A pool robot's sealed pod holds so much air that the robot would float. Weight goes into the bottom of the pod, in two stacks of seven identical pieces.
- Total mass: at least 0.6 kg, so 43 g a piece.
- Pod, from its centre: round inner wall of 53.6 mm radius, with a 1.5 mm corner at the floor. Switch, charging socket and lamp fill the strip within 18 mm of the middle line.
- Posts: two per stack, 7.4 mm thick, 35.5 mm from the middle line and 23 mm to each side. Screws in them clamp the stack from above.
- Height of a stack: 21 mm.
- Dry inside, though damp air may be shut in.
- 700,000 pieces a year.

Seven pieces in 21 mm make each 3 mm thick, a plain sheet gauge. At 700,000 a year a compound die blanks the outline and pierces both holes in one stroke.

DC01 steel is dense enough. The plate fills the space between the middle strip and the wall: a straight edge at 20 mm, slanted ends, and an outer side that follows the wall at just under 52 mm radius, clear of the corner at the floor. That gives about 2,080 mm² × 3 mm × 7.85 g/cm³ = 49 g, or 0.69 kg for fourteen.

The holes are 7.8 mm, 0.4 mm over the posts, so seven plates drop on without lining up exactly. The outline is symmetrical, so either face can go up. Tumbling takes off the burrs, which would add to the stack's height, and zinc guards against damp.

The part in FreeCAD (millimetres):

```python
"""Ballast plate."""

import math
import FreeCAD as App
import Part
from FreeCAD import Vector

BALLAST_POST = (23, 35.5)
BALLAST_HOLE = 7.8
BALLAST_T = 3
BALLAST_R = 51.5
BALLAST_Y = 20


def tan(degrees):
    return math.tan(math.radians(degrees))


def four(x, y):
    return [(x, -y), (-x, -y), (-x, y), (x, y)]


def ballast_outline():
    """Corners as (x, y, radius)."""
    shoulder_x, foot_x = BALLAST_R * tan(30), (BALLAST_R - BALLAST_Y / 2) / math.cos(math.radians(30))
    return [(-foot_x, BALLAST_Y, 2), (foot_x, BALLAST_Y, 2), (shoulder_x, BALLAST_R, BALLAST_R - 2), (-shoulder_x, BALLAST_R, BALLAST_R - 2)]


def rounded_face(corners):
    """Face of a polygon with corners given as (x, y, radius)."""
    points = [Vector(x, y, 0) for x, y, radius in corners]
    arcs = []
    for i, (x, y, radius) in enumerate(corners):
        point = points[i]
        back = (points[i - 1] - point).normalize()
        ahead = (points[(i + 1) % len(points)] - point).normalize()
        half = back.getAngle(ahead) / 2
        setback = radius / math.tan(half)
        middle = point + (back + ahead).normalize() * (radius / math.sin(half) - radius)
        arcs.append((point + back * setback, middle, point + ahead * setback))

    edges = []
    for i, (start, middle, end) in enumerate(arcs):
        edges.append(Part.Arc(start, middle, end).toShape())
        edges.append(Part.LineSegment(end, arcs[(i + 1) % len(arcs)][0]).toShape())
    return Part.Face(Part.Wire(edges))


plate = rounded_face(ballast_outline()).extrude(Vector(0, 0, BALLAST_T))
for x, y in four(*BALLAST_POST)[2:]:
    plate = plate.cut(Part.makeCylinder(BALLAST_HOLE / 2, BALLAST_T + 2, Vector(x, y, -1)))

result = plate
Part.show(result)
```
